In a drone's battery, a circuit board stands upright across the ends of four stacked flat cells. Something has to hold the board and the lowest cell at their distance while the tabs are soldered on the open bench, and keep them there afterwards.

- Gap between the board's back and the cells' ends: 5 mm.
- Board 62 mm wide and 26 mm high. Cells 7 mm thick; the lowest begins 1.5 mm below the board's lower edge.
- Cell tabs cross the gap 20 mm to each side of the middle.
- Small leads, up to 1.6 mm wide, are soldered to the board's back at half its height, 11 mm to each side.
- Must not conduct or press hard on a cell.
- One per battery, 10,000 a year.

A pouch cell mustn't be pressed by anything hard, and the gap is constant, so a plain block of foam, 5 mm thick, does the job. Adhesive on both faces joins the board to the lowest cell before any tab is soldered.

I make it 16 mm wide. That stays 2.2 mm clear of the small leads, and well inside the tabs. At 13 mm high it backs half the board's height, from 0.5 mm above the board's lower edge. The lowest cell reaches only the bottom 5 mm of the foam, too little to keep the board from tipping, so a block on the bench must steady the board until the second cell is laid. From then on 12 mm of the foam has a cell behind it, which keeps the board from tipping while the other tabs are soldered.

It is cut from sheet on a steel-rule die. The corners have a 1 mm radius, to which the rule can be bent.

The model, in FreeCAD:

```python
"""Cell spacer, lying on the face that meets the cells: x runs across the board, y up it, and z over the gap to its back."""

import FreeCAD as App
import Part
from FreeCAD import Vector

CELL = (64, 130, 7)
CELL_Y = -23
CELL_SPACER_W = 16
FOAM_CORNER = 1
BMS = (62, 26, 1.6)
BMS_Y = 48.6
CELL_END_Y = CELL_Y + CELL[1] / 2
CELL_SPACER = (CELL_SPACER_W, BMS[1] / 2, BMS_Y - BMS[2] - CELL_END_Y)
size = CELL_SPACER
radius = FOAM_CORNER

bare = Part.makeBox(size[0], size[1], size[2], Vector(-size[0] / 2, -size[1] / 2, 0))
corners = [e for e in bare.Edges if abs(e.CenterOfMass.z - size[2] / 2) < 1e-4]
bare = bare.makeFillet(radius, corners)

result = bare
Part.show(result)
```
